- Carries a child's left exoskeleton leg from a rail at the back of the pelvis. Five a year, worn indoors.
- Datum: mid-back, at the cradle's foot; x left, y rearward, z up.
- Rail: 42 high about z = 31. The plate's rear face lies on a line from (50, 16) that runs 30 degrees forward of x; the rail sinks 2 mm into it. M5 screws stand 39 and 57 mm along that line, at z = 21 and 41. Eased, they let the plate slide along the rail to fit the child, from 24 mm inward to 12 mm outward of this setting.
- Leg pivot: 6 mm pin, 70 long, along y at x = 132, z = 10, in two bushes 8 × 16 with 12 × 1 flanges. Between them swings a 38 mm adaptor centred on y = -100, whose set screw stands in a groove at the pin's middle. The adaptor stops against faces at x = 123 and x = 135.
- Torso wing: turns on a 6 mm upright rod at (104.5, -41.2), between z = 12 and 78.
- Harness: 9 mm upright hole at (126.5, -38).
- Four cable plugs, 8.5 × 5, 17.8 × 10.9, 11 × 5 and 22 × 10.9, latch into a 2.5 mm panel behind, below the rail.
- Load: 30 Nm about x at the pivot.

Rail, pivot and wing rod all point different ways, so one printed resin piece replaces a bracket for each. It is 93 high and 12 thick along the hip.

The 30 Nm has to turn the corner from pivot to rail. That corner has two hollows. The front one is open below; a 3 mm floor and two 3 mm webs close the rear one to boxes. The plate stays solid round the four rail inserts, and up to z = 35 where the adaptor lands. The adaptor's gap has 1.5 mm corner radii, since sharp ones would start cracks in resin. I estimate 42 MPa there in a stall against about 50, so it needs a test.

The bushes sit in 20 mm barrels, with 0.2 mm on the diameter for glue, so that they can be bonded in line on the pin. Lugs hold the rod at top and bottom. The shelf has a keyed window for each plug. Drain holes of 4 mm empty the closed hollows at the rail, at the corner and along the hip. The one along the hip needs four: two start at z = 35, over the adaptor, but in front of and behind there its floor lies at z = 25, and with those two alone about 3 ml of uncured resin would stay in. So each of these two pockets has its own drain through the outer face, at y = -134 and y = -64. These are centred on z = 26, so that they cut 1 mm into the floor and no lip holds resin back. They stay 13 mm clear of the corners of the adaptor's gap.

CAD program (CadQuery, mm):

```python
"""Left side plate."""

from math import cos, radians, sin
import cadquery as cq

SLIDE_GAP = 0.3  # a side, between printed pieces that slide
GLUE_GAP = 0.2  # on the diameter, round what is bonded into a printed hole
BACK_W, BACK_T, CRADLE_H, CRADLE_SKIN, CRADLE_RIM = 100, 16, 93, 2.2, 3
SLANT = 30
RAIL_Z = 31
RAIL_H = 42
RAIL_SINK = 2
RAIL_L = 77
SLOT_DZ = 10
SCALLOP_FIRST = 15
SLIDE_SET = 24
SLIDE_SCREW_GAP = 18
INSERT_D = 7
INSERT_FLANGE_D = 9.5
INSERT_HOLE = INSERT_D + GLUE_GAP
INSERT_FLANGE = INSERT_FLANGE_D + GLUE_GAP
DRAIN_D = 4
SIDE_IN, SIDE_OUT, CORNER_OUT, CORNER_END, SIDE_FRONT = 123, 135, 139, -55, -148
SIDE_SOLID_Z = (RAIL_Z - SLOT_DZ - INSERT_D, RAIL_Z + RAIL_H / 2 + CRADLE_RIM)  # the side plate is solid round its inserts
FLOOR_DRAINS, WEB_DRAINS = (36, 44), (71, 80)  # its drain holes, along the rail
POCKET_DRAINS = (-134, -64)  # y of those in its outer face, in front of and behind the adaptor
ANCHOR, ANCHOR_D = (126.5, -38), 9
PIVOT_X, PIVOT_Z, HIP_Y, BARREL_D, BARREL_Y, PIVOT_D = 132, 10, -100, 20, (-150, -56), 6
ADAPTOR_W = 38
BUSH_D = 8
BUSH_L = 16
BUSH_FLANGE_D = 12
BUSH_FLANGE_T = 1
BUSH_FLOAT = 0.05
KNUCKLE_GAP = 13
STOP_SOLID_Z = 35
KNUCKLE_GAP_R = 1.5  # in the corners of the gap that the adaptor stands in
ROD_AT = (104.5, -41.2)
ROD_D = 6
LUG_Z = ((0, 12), (78, 90))
WING_LUG_D = 12
PLUGS = {"Sensor plug": (3, 1, 2.5), "Motor plug": (4, 2, 4.2), "Knee sensor plug": (4, 1, 2.5), "Knee motor plug": (5, 2, 4.2)}  # ways in a row, rows, pitch: no two alike
SHELF_AT = SLIDE_SET + 1
SHELF_T = 2.5
SHELF_OUT = 23
SHELF_WEB = 3
PLUG_OUT = 14


def polar(r, angle, at=(0, 0)):
    return at[0] + r * cos(radians(angle)), at[1] + r * sin(radians(angle))


def level(z):
    return cq.Workplane("XY", origin=(0, 0, z))


def boss(d, z0, z1, spots):
    return level(z0).pushPoints(spots).circle(d / 2).extrude(z1 - z0)


def block(xs, ys, zs):
    return cq.Workplane("XY", origin=(xs[0], ys[0], zs[0])).box(*(b - a for a, b in (xs, ys, zs)), centered=False)


BEND = (BACK_W / 2, BACK_T)  # where the backs of backplate and side plate meet


def slant(along, behind):
    """A point of the left side, from the bend: along the rail, and behind the side plate's back."""
    return polar(behind, 90 - SLANT, polar(along, -SLANT, BEND))


def slant_at_x(x, behind):
    return slant((x - slant(0, behind)[0]) / cos(radians(SLANT)), behind)


RAIL_PLANE = cq.Plane((*BEND, RAIL_Z), (*polar(1, -SLANT), 0), (*polar(1, 90 - SLANT), 0))  # on the side plate's back
SLIDE_SCREWS = [(SCALLOP_FIRST + SLIDE_SET + k * SLIDE_SCREW_GAP, dz) for k in (0, 1) for dz in (SLOT_DZ, -SLOT_DZ)]
SIDE_END_X = slant(SLIDE_SET, 0)[0]


def insert_holes(plane, spots):
    """Holes for flanged inserts that go in from the front, so that the screws draw them home."""
    holes = cq.Workplane(plane).pushPoints(spots).circle(INSERT_HOLE / 2).extrude(-BACK_T)
    flanges = cq.Workplane(plane).workplane(offset=-BACK_T).pushPoints(spots).circle(INSERT_FLANGE / 2).extrude(1)
    return holes.union(flanges)


def side_profile(inset):
    """The side plate from the side: level at the back, sweeping down to the front barrel."""
    top, front, crest = CRADLE_H - inset, SIDE_FRONT + inset, CORNER_END - 8
    return (
        cq.Workplane("YZ")
        .moveTo(front, PIVOT_Z)
        .lineTo(front, inset)
        .lineTo(2 * BACK_T, inset)
        .lineTo(2 * BACK_T, top)
        .lineTo(crest, top)
        .bezier([(crest - 45, top), (front, top - 24), (front, PIVOT_Z)], includeCurrent=True)
        .close()
    )


PIVOT_AXIS = cq.Plane((PIVOT_X, HIP_Y, PIVOT_Z), (1, 0, 0), (0, 1, 0))
PIN_L = ADAPTOR_W + 2 * BUSH_L
PIVOT_L = HIP_Y + PIN_L / 2 + 0.2 - BARREL_Y[0]  # pushed home, the pin has its groove under the set screw


def plug_size(ways, rows, pitch):
    return ways * pitch + 1, rows * pitch + 2.5


PLUG_STEPS = [plug_size(*size)[0] + SHELF_WEB for size in PLUGS.values()]
PLUG_X = {name: sum(PLUG_STEPS[:k]) + (PLUG_STEPS[k] + SHELF_WEB) / 2 for k, name in enumerate(PLUGS)}
SHELF_L = sum(PLUG_STEPS) + SHELF_WEB


def make_plug_shelf():
    """A keyed window for each plug of a leg, so that the tether pulls on the cradle and not on the leads"""
    shelf = block((0, SHELF_L), (-1.5, SHELF_OUT), (0, SHELF_T))
    for x in (0, SHELF_L - 2):
        shelf = shelf.union(
            cq.Workplane("YZ", origin=(x, 0, 0))
            .polyline([(-1.5, 0), (SHELF_OUT, 0), (SHELF_OUT, SHELF_T), (-1.5, RAIL_Z - RAIL_H / 2 - 1)])
            .close()
            .extrude(2)
        )
    for name, size in PLUGS.items():
        wide, thick = plug_size(*size)
        x = PLUG_X[name]
        window = level(0).center(x, PLUG_OUT).rect(wide + 0.2, thick + 0.2).extrude(SHELF_T)
        key = block((x - 1.7, x + 1.7), (PLUG_OUT, PLUG_OUT + thick / 2 + 1.4), (0, SHELF_T))
        shelf = shelf.cut(window.union(key))
    return shelf


def make_side_plate():
    corner, hollow = slant_at_x(CORNER_OUT, 0), slant_at_x(SIDE_IN, -BACK_T)
    plate = (
        level(0)
        .polyline([
            slant_at_x(SIDE_END_X, -BACK_T),
            hollow,
            (SIDE_IN, SIDE_FRONT - 2),
            (SIDE_OUT, SIDE_FRONT - 2),
            (SIDE_OUT, CORNER_END - 3),
            (CORNER_OUT, CORNER_END + 4),
            corner,
            slant(SLIDE_SET, 0),
        ])
        .close()
        .extrude(CRADLE_H)
    )
    for spot, r in ((corner, 13), (hollow, 9), ((CORNER_OUT, CORNER_END + 4), 12), ((SIDE_OUT, CORNER_END - 3), 12)):
        plate = plate.edges(cq.selectors.NearestToPointSelector((*spot, CRADLE_H / 2))).fillet(r)
    plate = plate.intersect(side_profile(0).extrude(2 * CORNER_OUT))
    plate = (
        plate.edges()
        .filter(lambda e: e.Center().z > CRADLE_H / 2 + 1 and e.Center().x > SIDE_END_X + 1 and e.BoundingBox().ylen > 0.1)
        .fillet(3.5)
    )

    barrel_end = cq.Workplane(PIVOT_AXIS).workplane(offset=BARREL_Y[0] - HIP_Y)
    plate = plate.union(barrel_end.circle(BARREL_D / 2).extrude(BARREL_Y[1] - BARREL_Y[0]))
    plate = plate.cut(barrel_end.circle(PIVOT_D / 2 + 0.2).extrude(PIVOT_L))
    plate = plate.cut(  # the gap for the adaptor's knuckle
        cq.Workplane("XY", origin=(PIVOT_X, HIP_Y, PIVOT_Z))
        .box(2 * BARREL_D, ADAPTOR_W + 2 * SLIDE_GAP, 2 * KNUCKLE_GAP)
        .edges("|X")
        .fillet(KNUCKLE_GAP_R)
    )
    for side in (1, -1):  # seats for the bushes
        seat = cq.Workplane(PIVOT_AXIS).workplane(offset=side * (ADAPTOR_W / 2 + BUSH_FLOAT))
        plate = plate.cut(seat.circle((BUSH_D + GLUE_GAP) / 2).extrude(side * (BUSH_L + SLIDE_GAP)))
        plate = plate.cut(seat.circle((BUSH_FLANGE_D + GLUE_GAP) / 2).extrude(side * BUSH_FLANGE_T))

    for z0, z1 in LUG_Z:
        web = cq.Workplane(cq.Plane((*ROD_AT, z0), (*polar(1, 90 - SLANT), 0), (0, 0, 1))).box(
            8.5, WING_LUG_D, z1 - z0, centered=(False, True, False)
        )
        plate = plate.union(boss(WING_LUG_D, z0, z1, [ROD_AT]).union(web))
    plate = plate.cut(boss(ROD_D + GLUE_GAP, 3, CRADLE_H, [ROD_AT]))
    plate = plate.cut(boss(ANCHOR_D, 0, CRADLE_H, [ANCHOR]))  # for the shoulder harness
    plate = plate.cut(cq.Workplane(RAIL_PLANE).box(3 * RAIL_L, RAIL_H + 0.4, 2 * RAIL_SINK))
    plate = plate.cut(insert_holes(RAIL_PLANE, SLIDE_SCREWS))

    # printed hollow, with drain holes
    plate = plate.cut(
        side_profile(CRADLE_RIM)
        .extrude(2 * CORNER_OUT)
        .intersect(block((SIDE_IN + CRADLE_SKIN, SIDE_OUT - CRADLE_SKIN), (SIDE_FRONT, CORNER_END + 4), (BARREL_D + 5, CRADLE_H)))
        .cut(block((SIDE_IN, SIDE_OUT), (HIP_Y - ADAPTOR_W / 2 - 5, HIP_Y + ADAPTOR_W / 2 + 5), (0, STOP_SOLID_Z)))
    )
    plate = plate.cut(boss(DRAIN_D, BARREL_D, STOP_SOLID_Z, [((SIDE_IN + SIDE_OUT) / 2, HIP_Y + dy) for dy in (12, -12)]))
    # the pockets on either side lie deeper; their drains cut 1 mm into the floor, so that no lip holds resin back
    plate = plate.cut(
        cq.Workplane("YZ", origin=((SIDE_IN + SIDE_OUT) / 2, 0, 0))
        .pushPoints([(y, BARREL_D + 4 + DRAIN_D / 2) for y in POCKET_DRAINS])
        .circle(DRAIN_D / 2)
        .extrude(SIDE_OUT - SIDE_IN)
    )

    front, back, start = CRADLE_SKIN - BACK_T, -RAIL_SINK - CRADLE_SKIN, SLIDE_SCREWS[-1][0] + INSERT_D
    low, high = SIDE_SOLID_Z
    for z0, z1, behind in ((CRADLE_RIM, low, back), (high, CRADLE_H - CRADLE_RIM, -CRADLE_SKIN)):  # under and over the inserts
        plate = plate.cut(
            level(z0)
            .polyline([
                slant_at_x(SIDE_END_X + CRADLE_SKIN, front),
                slant(RAIL_L + 5, front),
                slant(RAIL_L + 5, behind),
                slant_at_x(SIDE_END_X + CRADLE_SKIN, behind),
            ])
            .close()
            .extrude(z1 - z0)
        )

    def hollows(z0, z1):
        """The corner has one on each side of the harness hole."""
        inner, outer = SIDE_IN + CRADLE_SKIN, CORNER_OUT - 3
        return (
            level(z0)
            .polyline([
                slant(start, front),
                slant_at_x(inner, front),
                (inner, CORNER_END + 6),
                (outer, CORNER_END + 6),
                slant_at_x(outer, back),
                slant(start, back),
            ])
            .close()
            .extrude(z1 - z0)
            .cut(boss(ANCHOR_D + 2 * CRADLE_SKIN, z0, z1, [ANCHOR]))
        )

    # The front one is open below. A floor and two webs close the rear one to a box, which takes the hip's torque to the inserts
    plate = plate.cut(hollows(0, CRADLE_H - CRADLE_RIM).solids(">X"))
    for z0, z1 in ((CRADLE_RIM, low), (low + CRADLE_RIM, high - CRADLE_RIM), (high, CRADLE_H - CRADLE_RIM)):
        plate = plate.cut(hollows(z0, z1).solids("<X"))
    for heights, drains in (((0, CRADLE_RIM), FLOOR_DRAINS), (SIDE_SOLID_Z, WEB_DRAINS)):
        plate = plate.cut(boss(DRAIN_D, *heights, [slant(along, (front + back) / 2) for along in drains]))

    # x along the side plate's back, y away from it
    shelf = make_plug_shelf().rotate((0, 0, 0), (0, 0, 1), -SLANT).translate((*slant(SHELF_AT, 0), 0))
    return plate.union(shelf)


result = make_side_plate()
```
